- Spacer for a light quadcopter frame. Nine hold the two main plates apart; six hang a battery plate below the body.
- Distance between the plate faces it touches: 21 mm.
- Each plate is 1.5 mm thick with a 3.2 mm hole on the spacer's axis. M3 screws come from both ends and reach 4.5 to 5 mm past the face.
- Load: the six hangers stand in three pairs and carry 9.8 N of battery weight, at worst nearly all on one pair, and several times that in manoeuvres. The others keep the plates in place, and the three at the nose also carry a camera tray, screwed on under the lower plate, with 5.9 N of camera.
- Flown outdoors in dry weather; the spacers are visible, and their mass counts.
- 4,500 a year.

With 4,500 a year and a plain round shape, this is lathe work: aluminium 6061-T6 bar, turned, tapped and anodised. One length serves both jobs.

The diameter is 5 mm. That leaves 1 mm of wall round the M3 thread, and a seat about 0.6 mm wide round the plate's 3.2 mm hole. The seat is narrow, so the screws should be tightened lightly on laminate. Even with the whole battery on one pair, a hanger carries only 4.9 N at rest. Five times that in a manoeuvre is 25 N, or 2 MPa on the 12.6 mm² of metal round the thread, so strength doesn't ask for more.

A 2.5 mm hole runs right through and saves a little mass. The threads are 7 mm deep at each end, 2 mm more than the longest screw reaches. The 21 mm length sets the plate spacing directly. Outer edges have a 0.3 mm chamfer.

CAD program (CadQuery, mm):

```python
"""Long standoff."""

import cadquery as cq

GAP = 21  # between the main plates
M3 = 3
M3_CORE = 2.5
EDGE_BREAK = 0.3
STANDOFF_D, STANDOFF_THREAD = 5, 7
length = GAP
depth = STANDOFF_THREAD

spacer = (
    cq.Workplane("XY")
    .circle(STANDOFF_D / 2)
    .extrude(length)
    .edges("%CIRCLE")
    .chamfer(EDGE_BREAK)
    .faces(">Z")
    .workplane()
    .cboreHole(M3_CORE, M3, depth)
    .faces("<Z")
    .workplane()
    .hole(M3, depth)
)

result = spacer
```
